This bracket carries an ultrasonic ranger and is tilted by hand between two arms, at least 10° down and 60° up. From the tilt axis at the middle, x ahead: the left arm's face is at 16 mm, with a 4 mm pivot pin 6 mm long and, at x = -6 and 0.5 mm above the axis, a 2.4 mm stop pin 2.3 mm long; the right arm's face is also at 16 mm, level with the 7 mm hub of a servo horn let into it, where a 2.9 mm tapping screw comes through and pulls with 20 N from a spring. The ranger's board is 45 × 20 mm with four corner holes 41 mm apart across and 16 mm in height; its cans reach 13.6 mm ahead of the board's back and must, when level, end no more than 38 mm ahead of the axis. A 9 g servo may be added later to drive the tilt: ear holes 28 mm apart, output 5.3 mm off their middle. Make 20,000 a year.

Friction holds the angle, so the right side gets a solid boss, 8.4 mm across, that bears on the arm. The screw bites 7 mm into it. The left lug only guides: its hole is 4.2 mm on the 4 mm pin, with 0.3 mm to the arm. A heel on this lug meets the stop pin at 60° down.

The plate is 36 mm wide and 2 mm thick, 8 mm ahead of the axis. The ranger's holes lie outside its edges, so two bosses stand there on short webs, at diagonal corners. They hold the board's back at 22 mm, which puts the cans' front at 35.6 mm.

Two posts behind the plate have holes 19.4 mm above and 8.6 mm below the axis. A servo screwed there would have its output 1 mm ahead of the tilt axis, and the friction boss is in its way, so powered tilt needs a changed platform. Two barbed clips, 30 mm apart, also stand on the front.

ABS suits the clips and screws. Slides form the cross holes, and blades through slots in the plate form the barbs.

CAD program (CadQuery, mm):

```python
"""Platform."""

import math

import cadquery as cq

DRAFT = 0.6  # degrees, on moulded walls
SMALL_SCREW = 1.7
SERVO_EAR_PITCH = 28
ARM_Y = 16
PIVOT_D = 4
TILT_SCREW = (2.9, 16)
HEEL = (-2.2, -5.6)
PLATE_X, PLATE_T, PLATE_W, PLATE_R = 8, 2, 36, 8  # the platform, from its pivot
PLATE_TOP, PLATE_SHOULDER, PLATE_TAIL, TAIL_Y = 31, 2.5, -7.5, (-13, 6)
CLIP_Y, CLIP_Z, CLIP_L, CLIP_T, CLIP_H, CLIP_SLOT_W, BARB = 15, 13, 15, 1.5, 12, 3.8, (10, 0.9)  # barb: above the plate, depth
CLIP_DRAFT = 3  # degrees, on the clips' ends, where the mould shuts off
POST_Y, POST_Z, POST_T, POST_HOLE = -2, (19.4, 19.4 - SERVO_EAR_PITCH), 3, (1, 1.6)  # hole: x, diameter
PIVOT_LUG_R, PIVOT_LUG_T, PIVOT_LUG_GAP = 3.7, 2, 0.3
FRICTION_LUG_R, FRICTION_LUG_T = 4.2, 4  # behind the platform's tail
PIVOT_LUG_Y = ARM_Y - PIVOT_LUG_GAP - PIVOT_LUG_T / 2
RANGER_Z = 14.6
RANGER_HOLES, RANGER_BOSS_D, RANGER_SCREW_L = (41, 16), 4, 6
RANGER_MOUNTS = [(side * RANGER_HOLES[0] / 2, side * RANGER_HOLES[1] / 2) for side in (1, -1)]


def platform_ear(y, thickness, z, radius, x, foot, heel=None):
    """An ear behind the plate, round at x, z and spreading to the foot's two heights, with draft on its cheeks."""
    ear = (
        cq.Workplane("XZ", origin=(0, y, 0))
        .moveTo(x, z - radius)
        .lineTo(PLATE_X, foot[0])
        .lineTo(PLATE_X, foot[1])
        .lineTo(x, z + radius)
        .threePointArc((x - radius, z), (x, z - radius))
        .close()
        .extrude(thickness, both=True)
    )
    if heel:
        ear = ear.union(
            cq.Workplane("XZ", origin=(0, y, 0))
            .polyline([(heel[0], z), heel, (PLATE_X, foot[0])])
            .close()
            .extrude(thickness, both=True)
        )
    cheeks = cq.Workplane("ZY", origin=(PLATE_X, y, z)).rect(20, thickness).extrude(14, taper=DRAFT)
    return ear.intersect(cheeks)


def make_platform():
    front, friction_y = PLATE_X + PLATE_T, TAIL_Y[0] + FRICTION_LUG_T / 2

    clip = (
        cq.Workplane("XY", origin=(front, CLIP_Y, CLIP_Z))
        .polyline([(0, 0), (BARB[0], -0.1), (BARB[0], -BARB[1]), (BARB[0] + 0.6, -BARB[1]), (CLIP_H, 0.4), (CLIP_H, CLIP_T - 0.2), (0, CLIP_T)])
        .close()
        .extrude(CLIP_L, both=True)
    )
    clip = clip.intersect(
        cq.Workplane("YZ", origin=(front, 0, CLIP_Z)).rect(PLATE_W, CLIP_L).extrude(CLIP_H, taper=CLIP_DRAFT)
    )

    platform = (
        cq.Workplane("YZ", origin=(PLATE_X, 0, (PLATE_TOP + PLATE_SHOULDER) / 2))
        .rect(PLATE_W, PLATE_TOP - PLATE_SHOULDER)
        .extrude(PLATE_T)
        .edges("|X")
        .edges(">Z")
        .fillet(PLATE_R)
    )
    for y0, y1, low in ((*TAIL_Y, PLATE_TAIL), (TAIL_Y[1], ARM_Y - 6, PLATE_TAIL + 3), (ARM_Y - 6, ARM_Y, -1), (ARM_Y - 3, ARM_Y, PLATE_TAIL + 1),
                        (POST_Y - POST_T / 2, POST_Y + POST_T / 2, POST_Z[1] - 2.2)):
        platform = platform.union(
            cq.Workplane(origin=(PLATE_X, y0, low)).box(PLATE_T, y1 - y0, PLATE_SHOULDER - low, centered=False)
        )
    platform = platform.cut(
        cq.Workplane("YZ", origin=(PLATE_X, 0, CLIP_Z))
        .pushPoints([(CLIP_Y - CLIP_SLOT_W / 2, 0), (CLIP_SLOT_W / 2 - CLIP_Y, 0)])
        .rect(CLIP_SLOT_W, CLIP_L + 1)
        .extrude(PLATE_T)
    )  # the clips' barbs are moulded through these
    platform = platform.union(clip).union(clip.mirror("XZ"))

    for y, z in ((0, PLATE_TOP - 1.5), (POST_Y, PLATE_TAIL + 5)):
        platform = platform.union(cq.Workplane(origin=(front + 1.25, y, z)).box(2.5, 12, 1.4))  # ledges above and below the clips

    # bosses for the ranger's screws, level with the clips' tips
    forward = cq.Vector(1, 0, 0)
    for y, dz in RANGER_MOUNTS:
        z = RANGER_Z + dz
        inner = math.copysign(CLIP_Y + 0.7, y)
        base = cq.Vector(PLATE_X, y, z)
        screw = cq.Vector(front + CLIP_H - RANGER_SCREW_L + 0.5, y, z)
        platform = (
            platform
            .union(cq.Workplane(obj=cq.Solid.makeCone(RANGER_BOSS_D / 2 + 0.15, RANGER_BOSS_D / 2, PLATE_T + CLIP_H, base, forward)))
            .union(
                cq.Workplane(origin=(PLATE_X, (y + inner) / 2, z))
                .box(PLATE_T + 1, abs(y - inner), RANGER_BOSS_D - 1, centered=(False, True, True))
            )
            .cut(cq.Workplane(obj=cq.Solid.makeCone(0.95, 0.8, PLATE_T + CLIP_H - RANGER_SCREW_L - 1.5, base, forward)))
            .cut(cq.Workplane(obj=cq.Solid.makeCone(0.38 * SMALL_SCREW, 0.43 * SMALL_SCREW, RANGER_SCREW_L - 0.5, screw, forward)))
        )

    platform = platform.union(
        platform_ear(PIVOT_LUG_Y, PIVOT_LUG_T, 0, PIVOT_LUG_R, 0, (PLATE_TAIL + 1, PIVOT_LUG_R + 0.2), HEEL)
    ).union(
        platform_ear(friction_y, FRICTION_LUG_T, 0, FRICTION_LUG_R + 0.3, 0, (PLATE_TAIL + 1.5, FRICTION_LUG_R + 0.8))
    )

    # its boss bears on the right arm and its horn
    right = cq.Vector(0, -1, 0)
    boss = cq.Solid.makeCone(FRICTION_LUG_R + 0.1, FRICTION_LUG_R, ARM_Y + friction_y, cq.Vector(0, friction_y, 0), right)
    bore = cq.Solid.makeCone(
        0.38 * TILT_SCREW[0], 0.41 * TILT_SCREW[0], ARM_Y + friction_y + FRICTION_LUG_T,
        cq.Vector(0, friction_y + FRICTION_LUG_T, 0), right,
    )
    platform = platform.union(cq.Workplane(obj=boss)).cut(cq.Workplane(obj=bore))

    platform = platform.union(
        platform_ear(POST_Y, POST_T, POST_Z[0], 2, POST_HOLE[0], (POST_Z[0] - 3.5, POST_Z[0] + 3))
    ).union(
        platform_ear(POST_Y, POST_T, POST_Z[1], 2, POST_HOLE[0], (POST_Z[1] - 2.2, POST_Z[1] + 3.5))
    )
    platform = platform.cut(
        cq.Workplane("XZ", origin=(0, PIVOT_LUG_Y, 0)).circle(PIVOT_D / 2 + 0.1).extrude(PIVOT_LUG_T, both=True)
    )
    for z in POST_Z:  # for the ears of a tilt servo
        platform = platform.cut(
            cq.Workplane("XZ", origin=(POST_HOLE[0], POST_Y, z)).circle(POST_HOLE[1] / 2).extrude(POST_T, both=True)
        )
    return platform


result = make_platform()
```
